Slotted light switches mark the two ends of a gantry's cross stroke. The carriage needs something at each end to interrupt their light.

- Carriage end face: two M3 threads, side by side, 7 mm apart.
- Switch: it faces the carriage, with its slot centred 8.5 mm below the line of the threads. The slot is 5 mm high, open at both sides, and runs from 12 mm down to 3 mm above the switch's foot. The switch is 7 mm wide, and its body reaches 6.7 mm above and below the middle of the slot.
- At the end of the working stroke the carriage's face is 22 to 23 mm from the switch's foot. At 20 mm the carriage meets a rubber buffer, which may give a few millimetres more.
- The light must stay uncut to the end of the working stroke and be cut by the time the buffer is touched, and nothing may strike the switch while the buffer is squeezed.
- No load but its own weight. 600 a year.

The length of the blade is the only delicate size. At 12 mm it is just 1 to 2 mm into the slot at the end of the working stroke and 4 mm in when the buffer is touched. So the light must cross the slot between 2 and 4 mm from its mouth. The sizes above don't give that place: check it on the switch's data sheet before the blades are cut. There are still 5 mm to the slot's bottom, but the screws' heads overlap the switch's body by 1 mm and meet it a little sooner. With M3 button heads, 1.65 mm high, the buffer can give 4.85 mm. Cap heads, 3 mm high, would leave only 3.5 mm, so they mustn't be used here.

The piece is a small angle, laser cut from 1.5 mm stainless 304 and bent once. Stainless sheet keeps its flat blade without a coating. In the middle of a 5 mm slot it has 1.75 mm above and below.

The screw leg is 12.75 mm long. Its two 3.4 mm holes are 9.25 mm from the outside of the bend, which brings the middle of the blade 8.5 mm below the threads. Two screws side by side stop it from turning. The blade is 14 mm wide, twice the switch's width, so its sideways position isn't critical.

The part in CadQuery (millimetres):

```python
"""Flag for the end switches of the cross stroke.

The origin is at the outer corner of the bend, in the middle of the flag's width. The screw leg lies on the carriage's face at z = 0;
x points up that face, and z from it towards the switch.
"""

import cadquery as cq

CLEARANCE = {2.5: 2.7, 3: 3.4, 4: 4.5, 5: 5.5}

SHEET = 1.5
BEND_R = 1.5
FLAG_W = 14
Y_SWITCH_Z = 35
FLAG_SCREWS = (-3.5, 3.5)
Y_FLAG_L = 12
Y_FLAG_SCREW_Z = 43.5
FLAG_TOE = 3.5

screw = Y_FLAG_SCREW_Z - Y_SWITCH_Z + SHEET / 2
along = screw + FLAG_TOE

angle = (
    cq.Workplane("XZ")
    .polyline([(0, 0), (along, 0), (along, SHEET), (SHEET, SHEET), (SHEET, Y_FLAG_L), (0, Y_FLAG_L)])
    .close()
    .extrude(FLAG_W / 2, both=True)
)
angle = angle.edges("<X and <Z").fillet(BEND_R + SHEET)
angle = angle.edges(cq.selectors.NearestToPointSelector((SHEET, 0, SHEET))).fillet(BEND_R)

holes = (
    cq.Workplane("XY")
    .pushPoints([(screw, y) for y in FLAG_SCREWS])
    .circle(CLEARANCE[3] / 2)
    .extrude(SHEET)
)

result = angle.cut(holes)
```
